This lid closes the front part of the equipment bay on top of a hand-launched drone. It comes off for every battery change. Sizes are in mm: x from the centre plane, y from the nose, z from the belly.

- The opening starts at y = 162. Its two side seats slope at 45° and meet at z = 70 there, rising evenly to z = 83 at y = 434.
- The fuselage roof ahead of the opening is 6 thick.
- A second lid begins at y = 434. Its tab, 36 wide, reaches forward to y = 424. Below the tab a tongue, 24 wide, reaches on to y = 415 under this lid, which holds it down.
- The outside continues the body: half width 80, 90, 88, 81 and back height 133, 149, 158, 160 at y = 163, 255, 360, 450.
- One 20 wide strap crosses at y = 288. It is the only fastener allowed.
- It sees air loads, sun and grass dirt.
- 500 a year.

The lid has to find its place by hand and stay down under a single strap. I mould it in foam and paint it like the body, with a 6 mm wall that continues the roof.

The 45° sides drop into the seats and centre the lid, and they leave no undercut for a mould that opens up and down. The strap at y = 288 cannot hold the front edge, so a tongue 24 mm wide reaches 9 mm under the fuselage roof. It is 3.5 mm thick at its tip. The room above it is 1 to 1.3 mm on the centre plane and 0.6 to 0.9 mm at its sides, where the roof curves down, so it slides in without scraping. The tongue's step stands at y = 162.5, flush with the lid's front edge. A step 1 mm farther back would leave a slot under the edge, and that is an undercut for the mould.

At the back, a notch 38 mm wide takes the other lid's tab with 1 mm on each side. The ends stop 0.5 mm short of y = 162 and y = 434, which leaves room for paint and for scatter in the foam.

CAD program (CadQuery, mm):

```python
"""Front hatch."""

import math
import cadquery as cq

HULL = [(0, 4, 56, 64, 2), (3, 12, 48, 72, 2), (10, 22, 39, 81, 2.1), (22, 32, 30, 90, 2.2), (60, 51, 16, 106, 2.3),
        (105, 66, 8, 120, 2.4), (163, 80, 3, 133, 2.5), (255, 90, 0.3, 149, 2.6), (360, 88, 0.3, 158, 2.7),
        (450, 81, 1, 160, 2.8), (550, 74, 7, 157, 2.8), (642, 68, 24, 149, 2.6), (690, 60, 37, 144, 2.5),
        (780, 43, 58, 138, 2.2), (824, 34, 66, 134, 2), (872, 22, 78, 122, 2)]
TAIL_END = 824
WALL = 6
SEAM_LEAN = 0.04  # draft at the centre seam
HATCH_FRONT, HATCH_SEAM, HATCH_REAR, HATCH_GAP = 162, 434, 550, 0.5
HATCH_KEEL = (70, 88)  # the two 45 degree seats meet at these heights, front and rear
TAB_W, TAB_L = 36, 10
TONGUE_W, TONGUE_L = 24, 9


def sin(degrees):
    return math.sin(math.radians(degrees))


def cos(degrees):
    return math.cos(math.radians(degrees))


def block(x, y, z):
    """A box between two x, two y and two z."""
    return cq.Workplane("XY").box(x[1] - x[0], y[1] - y[0], z[1] - z[0], centered=False).translate((x[0], y[0], z[0]))


def ruled(*outlines):
    return cq.Solid.makeLoft([cq.Wire.makePolygon([cq.Vector(*p) for p in points], close=True) for points in outlines], True)


def even(rows, shares):
    """Rows at those shares of the way along curves that pass through the given rows and never overshoot them."""
    steps = [math.hypot(b[0] - a[0], max(abs(v - u) for u, v in zip(a[1:], b[1:]))) for a, b in zip(rows, rows[1:])]
    rates = [[(v - u) / h for u, v in zip(a, b)] for a, b, h in zip(rows, rows[1:], steps)]
    slopes = [rates[0], *([2 * p * q / (p + q) if p * q > 0 else 0 for p, q in zip(a, b)] for a, b in zip(rates, rates[1:])), rates[-1]]
    out = []
    for share in shares:
        s, k = share * sum(steps), 0
        while k < len(steps) - 1 and s > steps[k]:
            s, k = s - steps[k], k + 1
        t, h = s / steps[k], steps[k]
        out.append([(1 + 2 * t) * (1 - t) ** 2 * a + t * (1 - t) ** 2 * h * p + t * t * (3 - 2 * t) * b + t * t * (t - 1) * h * q
                    for a, b, p, q in zip(rows[k], rows[k + 1], slopes[k], slopes[k + 1])])
    return out


FINE_HULL = even(HULL, [k / 900 for k in range(901)])


def hull_row(y, inset=0.0):
    """The fuselage's row at y, so far under its skin."""
    a, b = next(((a, b) for a, b in zip(FINE_HULL, FINE_HULL[1:]) if y <= b[0]), FINE_HULL[-2:])
    rates = [(v - u) / (b[0] - a[0]) for u, v in zip(a, b)]
    return [u + rate * (y - a[0]) + way * inset * math.hypot(1, rate) for u, rate, way in zip(a, rates, (0, -1, 1, -1, 0))]


def flank(row, side=1):
    """One side of a fuselage section, from the belly seam to the back seam."""
    y, half, low, high, n = row
    points = []
    for k in range(11):
        s, c = sin(18 * k), cos(18 * k)
        r = (abs(s) ** n + abs(c) ** n) ** (-1 / n)
        points.append(cq.Vector(side * half * r * s, y, (low + high) / 2 - (high - low) / 2 * r * c))
    run = half * math.pi / 10
    tangents = [cq.Vector(side * way, 0, SEAM_LEAN) * run for way in (1, -1)]
    return cq.Edge.makeSpline(points, tangents=tangents, parameters=list(range(11)), scale=False)


def hull_section(row):
    return cq.Wire.assembleEdges([flank(row), flank(row, -1)])


def hull():
    return cq.Solid.makeLoft([hull_section(row) for row in even(HULL, [(k / 28) ** 1.5 for k in range(29)])])


def room():
    return cq.Solid.makeLoft([hull_section(hull_row(15 + (TAIL_END - 10) * (k / 24) ** 1.3, WALL)) for k in range(25)])


def hatch_key(start, end):
    """The V that the hatches are cut by."""
    keel = lambda y: HATCH_KEEL[0] + (HATCH_KEEL[1] - HATCH_KEEL[0]) * (y - HATCH_FRONT) / (HATCH_REAR - HATCH_FRONT)
    return ruled(*([(0, y, keel(y)), (140, y, keel(y) + 140), (-140, y, keel(y) + 140)] for y in (start, end)))


def hatch_tongue(y):
    """Reaches forward from y, under the roof or the hatch ahead. Its step is flush with the front hatch's edge, which leaves no undercut."""
    roof = lambda at, below: (at, hull_row(at, WALL)[3] - below)
    return (
        cq.Workplane("YZ", origin=(-TONGUE_W / 2, 0, 0))
        .polyline([roof(y - TONGUE_L, 1.3), roof(y + HATCH_GAP, 1), roof(y + HATCH_GAP, -2), roof(y + 14, -2),
                   roof(y + 12, 2), roof(y + 2, 6), roof(y - TONGUE_L, 4.8)])
        .close()
        .extrude(TONGUE_W)
    )


def tab(grow):
    return block((-TAB_W / 2 - grow, TAB_W / 2 + grow), (HATCH_SEAM - TAB_L - grow, HATCH_SEAM + 5), (120, 230))


key = cq.Workplane(obj=hatch_key(HATCH_FRONT + HATCH_GAP, HATCH_SEAM - HATCH_GAP)).cut(tab(2 * HATCH_GAP))

result = (
    cq.Workplane(obj=hull())
    .intersect(key)
    .cut(cq.Workplane(obj=room()))
    .union(hatch_tongue(HATCH_FRONT))
)
```
